- Upright pin on which a box's steel door turns, slides up to shut and drops to open.
- Datum: a 10-32 screw in the box's side wall; heights from it, distances out from the wall's face.
- A round dimple, 3.6 mm wide and 0.9 high, stands on the wall 13 mm below the screw to stop the pin turning.
- Door knuckle: 5.6 mm bore, 25 mm long, axis 8.8 mm off the wall. Its lower end travels from 22.5 to 47.5 mm up; the pin must stop it at the lowest point.
- Load with the door dropped: 150 N down, and 60 N away from the wall at 35 mm up. The screw's head is 9.8 mm across.
- Outdoors, in rain.
- 20,000 a year, two to a box.

Standing 8.8 mm off the wall on one screw, the pin is loaded mainly in bending. I form it from 5 mm rod on a wire former.

Its foot is flattened to 9.8 x 2 mm, the same area as the rod. A 5.2 mm hole takes the screw and a 4 mm hole fits over the dimple.

Above the foot the rod cranks outward by 6.3 mm at 45 degrees. The upper end of that crank lies about 21 mm up, where the knuckle comes to rest, so the bend is also the door's lower stop. The pin ends at 68 mm, which keeps 20 mm inside the raised knuckle.

The weakest place is the flat at the edge of the screw's head: (60 x 30 + 150 x 7.8) / 6.5 mm³ gives about 460 MPa. Mild rod would bend, so the pin is 23MnB4, hardened and tempered like a bolt, then zinc plated.

The part in CadQuery (millimetres):

```python
"""Hinge pin. A cranked rod whose flattened foot lies on the wall at x = 0."""

from math import cos, radians, sin, tan
import cadquery as cq

NO10_CLOSE = 5.2
T = 1.5
WIDTH = 365
SIDE = WIDTH / 2
DOOR_SIDE = 187
PIN_D = 5
KNUCKLE_BORE = 5.6
KNUCKLE_R = KNUCKLE_BORE / 2 + T
HINGE = (-DOOR_SIDE - KNUCKLE_R, -89)
PIN_FOOT, PIN_FLAT, PIN_TOP = -21, 27, 68
PIN_FLAT_T, PIN_FLAT_W = 2, 9.8
PIN_CRANK_Z, PIN_CRANK_ANGLE, PIN_BEND_R = 15, 45, 6
PIN_OFFSET = -HINGE[0] - SIDE - PIN_D / 2
PEG_DOWN = 13
PEG_HOLE = 4


def bore(at, d, length=4 * T):
    return cq.Workplane("YZ", origin=at).circle(d / 2).extrude(length / 2, both=True)


x, flat_end = -PIN_D / 2, PIN_FOOT + PIN_FLAT
round_from = flat_end + 1.2 * PIN_D
crank = radians(PIN_CRANK_ANGLE)
crank_top = PIN_CRANK_Z + PIN_OFFSET / tan(crank)

# Each bend starts and ends this far from its corner
bend = PIN_BEND_R * tan(crank / 2)
dx, dz = bend * sin(crank), bend * cos(crank)
path = (
    cq.Workplane("XZ")
    .moveTo(x, round_from)
    .lineTo(x, PIN_CRANK_Z - bend)
    .tangentArcPoint((x - dx, PIN_CRANK_Z + dz), relative=False)
    .lineTo(x - PIN_OFFSET + dx, crank_top - dz)
    .tangentArcPoint((x - PIN_OFFSET, crank_top + bend), relative=False)
    .lineTo(x - PIN_OFFSET, PIN_TOP)
)
rod = cq.Workplane("XY", origin=(x, 0, round_from)).circle(PIN_D / 2).sweep(path)

foot = (
    cq.Workplane("XY", origin=(-PIN_FLAT_T / 2, 0, PIN_FOOT))
    .rect(PIN_FLAT_T, PIN_FLAT_W)
    .extrude(PIN_FLAT)
)
neck = (
    cq.Workplane("XY", origin=(0, 0, flat_end))
    .moveTo(-PIN_FLAT_T / 2, 0)
    .rect(PIN_FLAT_T, PIN_FLAT_W)
    .workplane(offset=round_from - flat_end)
    .moveTo(x, 0)
    .circle(PIN_D / 2)
    .loft()
)

pin = (
    foot.union(neck)
    .union(rod)
    .cut(bore((0, 0, 0), NO10_CLOSE))
    .cut(bore((0, 0, -PEG_DOWN), PEG_HOLE))
)

result = pin
```
